The third reduction of a model servo starts at this pinion, which turns on a fixed pin above a plastic hood. Sizes in mm, z = 0 at the hood's top.

- Pin: hardened, 1.485 diameter
- Carrier: the web of an aluminium wheel, z = 0.05 to 1.85, which turns the pinion; its hole may be broached to shape
- Driven wheel: aluminium, 36 teeth, module 0.4, 25°, shift −0.2, centre distance 9.20, teeth at z = 2.2 to 5.2
- Reduction 3.6:1
- Fixed bush above: z = 5.3
- 145 mN m at stall; 1,150 rpm; grease only
- 30,000 a year

Ten teeth follow from 36/3.6. At stall they carry 145 mN m/2.0 mm = 73 N, and each works 3.6 times as often as a wheel tooth, so the pinion needs the stronger metal. I use 42CrMo4 bar that is already quenched and tempered to about 30 HRC. It can still be hobbed, and no later quench distorts the small bore.

At 25° ten teeth need a shift of only 0.11 to avoid undercut. I use +0.2, which cancels the wheel's −0.2 at 9.20 mm centres. The root is 3.16 mm, leaving 0.83 mm of steel round the 1.5 mm bore.

The lower 1.8 mm is turned from 4.96 down to 4.1 mm. The shortened teeth lock into the web, and the shoulder sets the height. With a length of 5.15 mm the gear fills the driven wheel's full width and stops 0.1 mm below the bush.

The model, in FreeCAD:

```python
"""Second pinion. Its z = 0 is its lower end, 0.05 above the hood's top; the constants in _Z are heights in the whole servo."""

import FreeCAD as App
import Part
from FreeCAD import Vector
from math import acos, cos, pi, radians, sin, tan

BOTTOM_Z = 0.3  # the servo stands on the heads of its case screws
SHELL_Z = BOTTOM_Z + 5.0
DECK_Z = SHELL_Z + 12.8
SEAM_Z = DECK_Z + 6.5


class Gear:
    def __init__(self, module, teeth, shift=0, backlash=0.015, pressure_angle=20):
        self.module = module
        self.teeth = teeth
        self.shift = shift
        self.backlash = backlash
        self.pressure_angle = pressure_angle

    @property
    def pitch_d(self):
        return self.module * self.teeth

    @property
    def tip_d(self):
        return self.pitch_d + 2 * self.module * (1 + self.shift)

    @property
    def root_d(self):
        return self.pitch_d - 2 * self.module * (1.25 - self.shift)


PINION_2 = Gear(0.4, 10, 0.2, pressure_angle=25)


def involute(angle):
    return tan(angle) - angle


END_FLOAT = 0.05
GEAR_CHAMFER = 0.1
GEAR_BORE = 1.5
DECK_BUSH_H = 2.15
SPIGOT_2_D = 4.1
WHEEL_1_T, WHEEL_2_T, WHEEL_3_T, OUTPUT_T = 0.8, 1.2, 3.0, 3.8
WHEEL_1_HUB_H = 0.2
CUP_H = 5.4
CUP_WEB = 1.8
STEP = 0.35
FLOOR_Z = SEAM_Z - 2.0
MOTOR_TOP_Z = FLOOR_Z - 2.0  # the motor's front face
GEAR_1_Z = MOTOR_TOP_Z + DECK_BUSH_H + END_FLOAT
SEAT_1 = WHEEL_1_HUB_H + WHEEL_1_T
WHEEL_2_Z = GEAR_1_Z + SEAT_1 + STEP
PINION_3_Z = WHEEL_2_Z + WHEEL_2_T + STEP
OUTPUT_WHEEL_Z = PINION_3_Z + END_FLOAT
WHEEL_3_Z = OUTPUT_WHEEL_Z + OUTPUT_T + STEP
GEAR_TOP_Z = WHEEL_3_Z + WHEEL_3_T
PINION_2_Z = WHEEL_2_Z + CUP_H - CUP_WEB
PINION_2_H = GEAR_TOP_Z - PINION_2_Z


def polar(radius, angle):
    return Vector(radius * cos(angle), radius * sin(angle), 0)


def turned(*profile):
    """A solid of revolution about Z from (diameter, z) corners."""
    points = [Vector(d / 2, 0, z) for d, z in profile]
    face = Part.Face(Part.makePolygon(points + points[:1]))
    return face.revolve(Vector(0, 0, 0), Vector(0, 0, 1), 360)


def tooth_gaps(gear):
    """All gaps of an involute gear that has a tooth on +X; their roots are round."""
    alpha = radians(gear.pressure_angle)
    base, root, outer = gear.pitch_d / 2 * cos(alpha), gear.root_d / 2, gear.tip_d / 2 + 0.02
    tooth = (gear.module * (pi / 2 + 2 * gear.shift * tan(alpha)) - gear.backlash) / gear.pitch_d

    def flank(radius, side):
        half_gap = pi / gear.teeth - tooth - involute(alpha) + involute(acos(min(base / radius, 1)))
        return polar(radius, side * half_gap)

    foot = root + gear.module / 4
    start = max(base, foot)

    def flank_edges(side):
        """One side of the gap, from its foot outwards."""
        edges = []
        if foot < base:
            edges.append(Part.LineSegment(flank(foot, side), flank(base, side)).toShape())
        spline = Part.BSplineCurve()
        spline.interpolate([flank(start + (outer - start) * share, side) for share in (0, 0.15, 0.4, 0.7, 1)])
        edges.append(spline.toShape())
        return edges

    tip = Vector(outer + gear.module, 0, 0)
    edges = flank_edges(1)
    edges.append(Part.LineSegment(flank(outer, 1), tip).toShape())
    edges.append(Part.LineSegment(tip, flank(outer, -1)).toShape())
    edges.extend(reversed(flank_edges(-1)))
    edges.append(Part.Arc(flank(foot, -1), Vector(root, 0, 0), flank(foot, 1)).toShape())
    gap = Part.Face(Part.Wire(edges))
    return [
        gap.rotated(Vector(0, 0, 0), Vector(0, 0, 1), (i + 0.5) * 360 / gear.teeth)
        for i in range(gear.teeth)
    ]


def teeth_cutter(gear, z0, z1):
    return [gap.translated(Vector(0, 0, z0)).extrude(Vector(0, 0, z1 - z0)) for gap in tooth_gaps(gear)]


def pinion_profile(gear, height, spigot_d, seat):
    """The outside of a pinion's blank, with the spigot for its wheel at z = 0."""
    c, tip = GEAR_CHAMFER, gear.tip_d
    return [(spigot_d - 4 * c, 0), (spigot_d, 2 * c), (spigot_d, seat), (tip, seat), (tip, height - c), (tip - 2 * c, height)]


def chamfered_bore(d, height):
    """The corners of a through bore, from the top down."""
    c = GEAR_CHAMFER
    return [(d + 2 * c, height), (d, height - c), (d, c), (d + 2 * c, 0)]


gear = PINION_2
height = PINION_2_H
spigot_d = SPIGOT_2_D
seat = CUP_WEB
bore_d = GEAR_BORE

blank = turned(*pinion_profile(gear, height, spigot_d, seat), *chamfered_bore(bore_d, height))
# the blank's seam lies in a tooth gap, so that it splits no tooth
blank.rotate(Vector(0, 0, 0), Vector(0, 0, 1), 180 / gear.teeth)

result = blank.cut(teeth_cutter(gear, 0, height))
Part.show(result)
```
